A demolition robot keeps a 19 kg hydraulic valve block inside its chassis, and fitters want to lower it out through the belly. We need the cover that closes the opening and carries the block. From the opening's centre, the opening reaches 165 mm lengthways and 88 mm sideways, with 56 mm corner radii. The belly has M8 threads at ±155 and ±108 mm, and the block's underside has M10 threads at ±110 and ±55 mm, 18 mm deep. The chassis' side plates hang down beside the cover, 128 mm from the centre line. The machine drives over rubble and shakes hard, with jolts of perhaps 10 g. We build 200 a year.

If the block stands on the cover, four bolts release both together, so one flat plate does the job.

At 10 g the block weighs 1.9 kN. It hangs on bolt rows 53 mm inside the belly's bolts, which bends the plate by about 49 N·m. In 6.35 mm S355 that gives 49,000 / (332 × 6.35² / 6) = 22 MPa, measured across the bolt holes. The rest is reserve against stones from below. An M10 × 20 screw still has 13.6 mm of thread in the block.

The plate measures 354 × 244 mm. That covers the opening by 12 mm at the ends and 34 mm at the sides, and leaves 6 mm to each chassis plate. The holes are 9 mm for the M8 bolts and 11 mm for the M10. The corners have a 16 mm radius. Everything is laser-cut in one pass.

The part in CadQuery (millimetres):

```python
"""Valve hatch. The valves of the tracks and outriggers stand on it, and drop out with it.
X runs lengthways from the machine's slew axis: the opening's centre lies at X = 225, Y = 0."""

import cadquery as cq

T6 = 6.35
CLEAR = {3: 3.4, 4: 4.5, 5: 5.5, 6: 6.6, 8: 9, 10: 11, 12: 13.5, 16: 17.5, 20: 22}
LOWER_BOLTS = ((115, 335), (-55, 55))
VALVE_HATCH = (48, 402, 122)
VALVE_HATCH_BOLTS = ((70, 380), (-108, 108))


def grid(xs, ys):
    return [(x, y) for x in xs for y in ys]


x0, x1, half = VALVE_HATCH
hatch = (
    cq.Workplane("XY")
    .moveTo((x0 + x1) / 2, 0)
    .rect(x1 - x0, 2 * half)
    .extrude(T6)
    .edges("|Z")
    .fillet(16)
)
hatch = (
    hatch.cut(cq.Workplane("XY").pushPoints(grid(*LOWER_BOLTS)).circle(CLEAR[10] / 2).extrude(T6))
    .cut(cq.Workplane("XY").pushPoints(grid(*VALVE_HATCH_BOLTS)).circle(CLEAR[8] / 2).extrude(T6))
)

result = hatch
```
